- Yearly need: 1,500, one for each belt oil skimmer.
- The pulley turns the belt round at the bottom of its loop, submerged in water-based coolant or wash water at up to 60 °C.
- Datum: the middle of a level steel axle, 6 mm in diameter.
- Steel fork: inner faces 30.5 mm to each side of the datum, back 25 mm above it.
- Belt: stainless strip, 50.8 mm wide and 0.05 mm thick, centred on the datum. Both strands run vertically, 38 mm apart, at 3.5 m/min.
- The belt must stay centred, yet come off sideways by hand when the axle is raised 15 mm. The head pulley's flanges use up 8.5 mm of that lift.
- Load: the belt pulls the pulley up with 73 N, against a spring that pushes the axle down. Rakes knock the pulley with up to 100 N from any side.
- No grease and no sealed bearings.

Running under water without grease calls for a material that is its own bearing. UHMW polyethylene slides on the steel axle wetted only by the liquid, and the pressure is low: 73 / (6 × 59) = 0.2 MPa. It is also tough enough for knocks. It hardly flows when melted, so the pulley is turned from rod.

The barrel is 38 mm in diameter at the middle, which keeps the strands parallel. It falls by 0.25 mm in radius toward each end, and this crown centres the belt. The flanges are only a backstop, 53 mm apart at their roots for the 50.8 mm belt.

Flange height costs lift when the belt is changed. At 44 mm diameter they stand 3 mm above the barrel and need π × 3 / 2 = 4.7 mm of the 6.5 mm left. Flanges 5 mm high would need 7.9 mm.

The length of 59 mm leaves 2 mm of end play. Warmed by 40 K, the pulley outgrows the fork by about 0.4 mm. The bore is 6.3 mm, for 0.3 mm of running play.

The model, in CadQuery:

```python
"""Tail pulley, drawn standing on end: the level axle's line is the z axis, and its middle is the origin."""

import cadquery as cq

BARREL_D = 38
TAIL_D, TAIL_L, TAIL_RIM, TAIL_ROOT, TAIL_BORE = 44, 59, 2, 3, 6.3  # it floats in the fork, with room to grow in a hot bath
CROWN = 0.25  # of the tail pulley's barrel, which centres the belt

root, rim, end = BARREL_D / 2 - CROWN, TAIL_D / 2, TAIL_L / 2
pulley = (
    cq.Workplane("XZ")
    .moveTo(0, -end)
    .lineTo(rim, -end)
    .lineTo(rim, TAIL_RIM - end)
    .lineTo(root, TAIL_ROOT - end)
    .threePointArc((root + CROWN, 0), (root, end - TAIL_ROOT))
    .lineTo(rim, end - TAIL_RIM)
    .lineTo(rim, end)
    .lineTo(0, end)
    .close()
    .revolve(360, (0, 0, 0), (0, 1, 0))
    .faces(">Z")
    .workplane()
    .hole(TAIL_BORE)
)

result = pulley
```
